The rear edge of a quadcopter's floor plate needs protection when the craft lands tail first. Your part goes under the plate; 10,000 a year.

Measure from the middle of the body, with x negative toward the tail. The plate ends at x = -89.5 on the centre line and at x = -92 in two points at y = ±7.5, and it is about 28 mm wide there. Two M3 screws at (-86.3, ±9.9) rise through your part and the 2.5 mm plate into posts.

Ahead of it, keep clear of the M3 board screws at (-76.25, ±15.25), whose heads are 5.7 mm wide, and of a window in the plate that starts at x = -83.5 on the centre line. The plate's underside is 8.5 mm off the ground, of which 5 mm must stay free, screw heads included.

What is wanted is a hard edge just outside the plate's own, with as little else as possible. I use a narrow crescent routed from 2.5 mm carbon-epoxy sheet.

Its rear edge follows the plate and stands 0.4 to 0.8 mm proud, so a blow meets it before the plate, and two screws release it. On the centre line it is only about 6 mm deep. That leaves the window above open and keeps the front edge well behind the board screws. It widens at the sides to surround the two mounting screws.

Those screws sit in 90° countersinks 6.2 mm wide over 3.2 mm holes, so nothing hangs below the sheet and 6 mm stays free above the ground. The rounded inside corners suit a 2 mm cutter.

CAD program (build123d, mm):

```python
"""Tail bumper, drawn countersunk side up; it is turned over about the X axis to go under the floor plate."""

import math
from build123d import *

PLATE_T = 2.5
M3_CLEAR = 3.2
SINK_D = 6.2  # 90 degree countersink for DIN 7991 M3
TAIL_AT = (-86.3, 9.9)
TAIL_BUMPER_EDGE = [(-90, 0, 12), (-90.6, 4.6, 3), (-93, 7.5, 1.5), (-91, 13.4, 1.5), (-83.2, 14.9, 1.5), (-81.6, 6.4, 1.5), (-83.8, 3.4, 2), (-84.2, 0, 8)]


def flipped(corners, sx=1, sy=1):
    return [(sx * x, sy * y, r) for x, y, r in corners]


def whole(half):
    """Both sides of an outline that is symmetric about the X axis."""
    return half + [c for c in flipped(half, sy=-1)[::-1] if c[1]]


def outline(corners):
    """A polygon with rounded corners, as lines and tangent arcs."""
    if sum(a[0] * b[1] - a[1] * b[0] for a, b in zip(corners, corners[1:] + corners[:1])) < 0:
        corners = corners[::-1]
    points, edges, ends = [Vector(x, y) for x, y, _ in corners], [], []
    for before, at, after, (*_, radius) in zip(points[-1:] + points, points, points[1:] + points[:1], corners):
        back, on = (before - at).normalized(), (after - at).normalized()
        run = radius / math.tan(math.radians(back.get_angle(on)) / 2)
        ends.append((at + back * run, at + on * run))
        if radius:
            edges.append(Edge.make_tangent_arc(at + back * run, -back, at + on * run))
    edges += [Edge.make_line(a[1], b[0]) for a, b in zip(ends, ends[1:] + ends[:1])]
    face = Face(Wire(edges))
    return face if face.normal_at().Z > 0 else -face


def pair(at):
    return [(at[0], at[1]), (at[0], -at[1])]


edge = TAIL_BUMPER_EDGE
screws = TAIL_AT
windows = ()

with BuildPart() as doubler:
    with BuildSketch():
        add(outline(whole(edge)))
        for window in windows:
            add(outline(window), mode=Mode.SUBTRACT)
    extrude(amount=PLATE_T)
    with Locations([(x, y, PLATE_T) for x, y in pair(screws)]):
        CounterSinkHole(M3_CLEAR / 2, SINK_D / 2, counter_sink_angle=90)

result = doubler.part
```
